Two of these a year hold the shoulder gear motors of a show figure, one in each side wall. Take the motor's shaft as datum. Two horizontal rails, 20 mm square with 6 mm slots for M5 nuts, run fore and aft 42 mm above and 106 mm below it, and their outer faces are level with the motor's face. The motor is 60 mm square, with a 44 mm pilot 3 mm high and four through holes on a 70 mm circle at 45°; its M4 x 50 screws come from behind through 44.5 mm of gearhead. The shaft gives up to 5.2 N m. The arm swings past the whole plate, and its inner side is 10 mm out from the motor's face.

Thickness is the main choice. The motor's screws stand 5.5 mm out of the gearhead, so a 6 mm plate, tapped M4, uses all of that thread and no screw comes through. Button heads on the rail screws reach 8.75 mm, and the arm passes 1.25 mm in front of them.

The plate is 5052-H32 sheet, laser-cut to 64 x 168 mm, so it covers the full height of both rails. The pilot's hole is 44.2 mm and centres the motor. The 64 mm width leaves 5 mm of metal outside the M4 threads.

Four 5.5 mm holes, ±12 mm from the shaft's line, take M5 screws into the rails' nuts. The load is small: 5.2 N m over the motor's four screws, 35 mm from the shaft, is 37 N each. A flat plate needs only the laser, a drill and a tap.

CAD program (FreeCAD, mm):

```python
"""Box plate."""

import math
import FreeCAD as App
import Part
from FreeCAD import Vector

BAR, HALF = 20, 10
M5_CLEAR = 5.5
M3 = 3
M3_CLEAR = 3.4
M4 = 4
M4_CLEAR = 4.5
SHOULDER_Z = 955
TOP_Z = SHOULDER_Z - HALF
GEAR_MOTORS = {  # side, length, shaft's offset toward the sockets, pilot, shaft, from the face to its cross hole, watts, N m rated and peak, grams
    "Waist motor": (60, 140, 0, 44, 10, 38, 10, 4, 5.2, 1100), "Shoulder motor": (60, 116, 16, 18, 10, 60, 10, 4, 5.2, 1000),
    "Joint motor": (60, 116, 0, 44, 10, 20, 10, 4, 5.2, 970), "Neck motor": (60, 116, 0, 44, 10, 27, 10, 4, 5.2, 974), "Twist motor": (42, 96, 0, 22, 8, 11, 5, 1.8, 2.3, 440)}
MOTOR_FRAMES = {60: (44.5, 70, M4, M4_CLEAR, "Screw M4x50"), 42: (34.5, 48, M3, M3_CLEAR, "Screw M3x40")}  # gearhead's length, its bolt circle, thread, clearance hole and screw
PLATE_T = 6
PLAY = 0.2
BOX_BOTTOM = 775
STAGGER = 6
BOX_FLOOR_Z = BOX_BOTTOM + HALF
BOX_SIDE_RAILS = (BOX_FLOOR_Z + STAGGER, TOP_Z - STAGGER)
BOX_SHAFT_Z = 897
BOX_PLATE_W = 64


def polar(radius, degrees):
    return radius * math.cos(math.radians(degrees)), radius * math.sin(math.radians(degrees))


def circle_of(diameter, count, start=0):
    return [polar(diameter / 2, start + k * 360 / count) for k in range(count)]


def rounded_rectangle(width, height, radius, middle=(0, 0)):
    x, y = width / 2 - radius, height / 2 - radius
    corners = shifted([(x, y), (-x, y), (-x, -y), (x, -y)], middle)
    arcs = []
    for k, corner in enumerate(corners):
        points = shifted([polar(radius, 90 * k + turn) for turn in (0, 45, 90)], corner)
        arcs.append([Vector(px, py, 0) for px, py in points])
    edges = []
    for k, arc in enumerate(arcs):
        edges.append(Part.Arc(*arc).toShape())
        edges.append(Part.LineSegment(arc[2], arcs[(k + 1) % 4][0]).toShape())
    return Part.Face(Part.Wire(edges))


def plate(outline, thickness, holes):
    body = outline.extrude(Vector(0, 0, thickness))
    return body.cut([Part.makeCylinder(d / 2, thickness, Vector(x, y, 0)) for x, y, d, _ in holes])


def tapped(diameter, places):
    return [(x, y, diameter, True) for x, y in places]


def drilled(diameter, places):
    return [(x, y, diameter, False) for x, y in places]


def shifted(places, by):
    return [(x + by[0], y + by[1]) for x, y in places]


def motor_screws(kind):
    """Round the gearhead's middle; the shaft is the origin, and the sockets face +y."""
    side, _, offset, *_ = GEAR_MOTORS[kind]
    return shifted(circle_of(MOTOR_FRAMES[side][1], 4, 45), (0, -offset))


def motor_plate(kind, width, height, middle=(0, 0), holes=()):
    """The plan of a plate that a gear motor is screwed to, with a hole for its pilot."""
    side, _, _, pilot, *_ = GEAR_MOTORS[kind]
    outline = rounded_rectangle(width, height, 4, middle)
    pilot_hole = drilled(pilot + PLAY, [(0, 0)])
    return outline, PLATE_T, pilot_hole + tapped(MOTOR_FRAMES[side][2], motor_screws(kind)) + list(holes)


BOX_PLATE_SCREWS = [(s * (BOX_PLATE_W / 2 - BAR), BOX_SHAFT_Z - z) for z in BOX_SIDE_RAILS for s in (1, -1)]


def box_plate_plan():
    """Its y is down."""
    return motor_plate("Joint motor", BOX_PLATE_W, BOX_SIDE_RAILS[1] - BOX_SIDE_RAILS[0] + BAR, (0, BOX_SHAFT_Z - sum(BOX_SIDE_RAILS) / 2), drilled(M5_CLEAR, BOX_PLATE_SCREWS))


result = plate(*box_plate_plan())
Part.show(result)
```
